Two equal halves, face to face, form the block that joins a hoist's chain to its bottom hook. 8,000 halves a year.

The chain ends in a link of 8 mm wire, pitch 24 and 27 mm wide, lying in the joint plane. The next link stands across it, and its end dips just below the block's top. A fitted bolt holds the last link: shank 9.5 mm, 30 mm between head and nut, head 16 mm across.

The hook has a neck of 22 mm, 12 mm long, between a 24 mm shoulder and a head 30 mm across and 9 high. It must swivel under load.

At the top of the lift the block runs up against a flat steel stop with a cross-shaped hole, 36 x 11 and 17 x 30 mm. A chamfer widens its mouth, which faces the block, to 41 x 16 and 22 x 35 mm, and its middle lies 2.1 mm from the chain's, along the 36 mm arm. An overload clutch limits the chain's pull to 31 kN. The block swings about, and people grab it.

Splitting the block lets it close round a headed hook, so the head needs no thread or nut that could work loose. Each half is 50 mm high, 70 wide and 20 thick.

From below, a 23 mm bore and a 10 mm lip hold the neck, with a 31 mm room for the head. From above, a bed 4.4 mm deep takes half the last link; two make 8.8 for 8 mm wire, so the link can't twist. A notch makes room for the second link. Between bed and head room 4.2 mm of steel remains.

Counterbores, 5 mm deep, bring the bolt's grip to 30 mm and sink part of its head and nut. The bolt bears on 10.6 mm in each half: 15,500 / (10.6 x 9.5) = 154 MPa. Thin side wings carry four 5 mm rivets, away from that load. The solid top should meet the stop between the arms of its cross, but as drawn it doesn't. The draft makes it a low ridge, 0.7 mm higher at the joint than 8 mm out, where the steel beside the 36 mm arm begins. The ridge runs 19.5 mm to each side of the chain, the stop's mouth 18.4 mm to one side and 22.6 to the other. So one end of the ridge lands first, on 1 mm of steel, and the pull tips the block. The top must be forged 2 mm higher and milled flat, square to the joint face, back to 50 mm. Then some 340 mm² bear between the arms: 31,000 / 340 = 91 MPa.

Drop-forged 42CrMo4, with 5 degrees of draft, is milled on the joint face, tempered, tumbled and painted.

The model, in build123d:

```python
"""Block half."""

from build123d import *

CENTRED = (Align.CENTER, Align.CENTER, Align.MIN)
LOAD_WIRE, LOAD_PITCH, LOAD_WIDTH = LOAD_CHAIN = 8, 24, 27  # EN 818-7
NECK_D = 22
HEAD_D = 30
HEAD_T = 9
FORGE_DRAFT = 7
JOINT_STOCK = 1
BLOCK_H, BLOCK_W, BLOCK_T, BLOCK_BODY, BLOCK_LIP, WING_T = 50, 70, 20, 43, 10, 6
BLOCK_RIVET, BLOCK_RIVETS = 5, [(x, y) for x in (-27.5, 27.5) for y in (-18, -32)]
BOLT_D, BOLT_Y, BOLT_GRIP, BOLT_HEAD = 9.5, -12, 30, 16  # an EN 818-7 link is 9.6 wide inside at least
LINK_BED = 4.4
NOTCH_D, NOTCH_Y, NOTCH_DEPTH = 12, 3.5, 8  # room for the second link
BOLT_IN_LINK = (LOAD_PITCH - BOLT_D) / 2


def turned(*section):
    """A round body from the corners of its section: (diameter, z), with a chamfer or, negative, a radius as a third size."""
    with BuildPart() as body:
        with BuildSketch(Plane.XZ) as half:
            Polygon(*[(d / 2, z) for d, z, *_ in section], align=None)
            for d, z, size in (corner for corner in section if len(corner) == 3):
                (chamfer if size > 0 else fillet)(half.vertices().sort_by_distance((d / 2, z))[0], abs(size))
        revolve(axis=Axis.Z)
    return body.part


def head_seat():
    """The room in which a hook's neck and head swivel; its mouth is at the origin."""
    neck, head, floor = NECK_D + 1, HEAD_D + 1, BLOCK_LIP + HEAD_T + 1
    return turned((0, -1), (neck, -1), (neck, BLOCK_LIP), (head, BLOCK_LIP), (head, floor), (0, floor)).rotate(Axis.X, -90)


def block_forging():
    """One half of the bottom block as forged; its joint face is z = 0, its top y = 0."""
    wing, body = BLOCK_W / 2, BLOCK_BODY / 2
    with BuildPart() as half:
        with BuildSketch(Plane.XY.offset(-JOINT_STOCK)) as flat:
            right = [(body, -BLOCK_H), (wing, 10 - BLOCK_H), (wing, -10), (body, 0)]
            Polygon(*right, *[(-x, y) for x, y in reversed(right)], align=None)
            fillet(flat.vertices(), 6)
        extrude(amount=BLOCK_T + JOINT_STOCK, taper=FORGE_DRAFT - 2)
        with BuildSketch(Plane.XZ) as section:
            right = [(wing + 1, -JOINT_STOCK), (wing + 1, WING_T), (body - 0.5, WING_T), (body - 2, BLOCK_T)]
            Polygon(*right, *[(-x, z) for x, z in reversed(right)], align=None)
            fillet(section.vertices().group_by(Axis.Y)[-1], 12)
            fillet(section.vertices().group_by(Axis.Y)[1].sort_by(Axis.X)[1:3], 2)
        extrude(amount=BLOCK_H, mode=Mode.INTERSECT)
    return half.part


with BuildPart() as half:
    add(block_forging())
    split(bisect_by=Plane.XY)
    with Locations((0, -BLOCK_H)):
        add(head_seat(), mode=Mode.SUBTRACT)
    with BuildSketch(), Locations((0, BOLT_Y + BOLT_IN_LINK)):  # bed of the chain's last link
        SlotOverall(LOAD_PITCH + 2 * LOAD_WIRE + 2, LOAD_WIDTH + 2, rotation=90)
    extrude(amount=LINK_BED, mode=Mode.SUBTRACT)
    with Locations((0, NOTCH_Y)):
        Cylinder(NOTCH_D / 2, NOTCH_DEPTH, align=CENTRED, mode=Mode.SUBTRACT)
    with Locations((0, BOLT_Y, BLOCK_T)):
        CounterBoreHole(BOLT_D / 2 + 0.05, BOLT_HEAD / 2 + 1, BLOCK_T - BOLT_GRIP / 2)
    with Locations(BLOCK_RIVETS):
        Hole(BLOCK_RIVET / 2 + 0.1)

result = half.part
```
